A suction robot's air duct is closed by a moulded cover, and this part keeps the joint tight. The duct wall's flat top, 1.3 mm wide, lies at z 0. The cover stands on screw pillars, which fix its flat underside at z 1.35.

The wall's centreline is a closed line of arcs joined by tangents. From the duct's middle they are (x, y, radius; minus means hollow): (-31, 34.3, -4.5), (-38.5, 54.5, 3), (-76, 53.5, 4), (-84, 34, -4), (-82, 0, 29.8), then the same five turned half round.

A rim on the cover runs outside the wall, its inner face 1.6 mm from the centreline. The inside is free. Rubber grommets lie flush in the wall's top at (-80, 44) and (80, -44). The duct runs at up to 5,600 Pa below the outside air, which is damp. Repairs may open the joint. We need 60,000 a year.

The joint has a fixed gap of 1.35 mm, little pressure and a long wandering path, so it needs something soft that follows moulding errors without loading the cover. Closed-cell foam does that and does not soak up the damp.

The sheet is 2 mm thick. The gap squeezes it by 0.65 mm, about a third, which leaves travel for a warped wall and also closes over the grommets' tops.

The band is 3.1 mm wide, so it overhangs the 1.3 mm wall by 0.9 mm on each side and still seals if cover and wall are slightly out of line. Its outer edge stays 0.05 mm inside the cover's rim, which guides it as it is laid.

It is die cut as one closed ring, with no butt joint to leak. Adhesive on one face holds it to the cover, so it lifts off with the cover at a repair.

The part in CadQuery (millimetres):

```python
"""Duct gasket, drawn before it is squeezed.

The wall's top, z 0 in the brief, lies at z 42.65 here, and the cover's underside at z 44.
"""

import math
import cadquery as cq

DUCT_HALF = 29.8
DUCT_END_X = 82
POCKET_X, POCKET_Y = (35.5, 80), 57.5
PLATE_Z = (44, 46)
GASKET_T = 2
GASKET_W = 3.1
DUCT_HALF_PLAN = [(4.5 - POCKET_X[0], DUCT_HALF + 4.5, -4.5), (-POCKET_X[0] - 3, POCKET_Y - 3, 3), (4 - POCKET_X[1], POCKET_Y - 4, 4),
                  (-POCKET_X[1] - 4, DUCT_HALF + 4.2, -4), (-DUCT_END_X, 0, DUCT_HALF)]
DUCT_PLAN = DUCT_HALF_PLAN + [(-x, -y, r) for x, y, r in DUCT_HALF_PLAN]


def outline(plan, grow=0.0, z=0.0):
    circles = [(x, y, r + grow) for x, y, r in plan]
    normals = []
    for (ax, ay, ra), (bx, by, rb) in zip(circles, circles[1:] + circles[:1]):
        dx, dy = bx - ax, by - ay
        normals.append(math.atan2(dy, dx) - math.acos((ra - rb) / math.hypot(dx, dy)))

    def on(k, angle):
        x, y, r = circles[k]
        return x + r * math.cos(angle), y + r * math.sin(angle)

    wire = cq.Workplane("XY", origin=(0, 0, z)).moveTo(*on(0, normals[-1]))
    for k, (_, _, r) in enumerate(circles):
        start, end = normals[k - 1], normals[k]
        sweep = (end - start) % math.tau if r > 0 else -((start - end) % math.tau)
        if k > 0:
            wire = wire.lineTo(*on(k, start))
        wire = wire.threePointArc(on(k, start + sweep / 2), on(k, end))
    return wire.close()


def flat(plan, z0, z1, grow=0.0):
    return outline(plan, grow, z0).extrude(z1 - z0)


gasket = flat(DUCT_PLAN, PLATE_Z[0] - GASKET_T, PLATE_Z[0], GASKET_W / 2).cut(
    flat(DUCT_PLAN, PLATE_Z[0] - GASKET_T, PLATE_Z[0], -GASKET_W / 2)
)

result = gasket
```
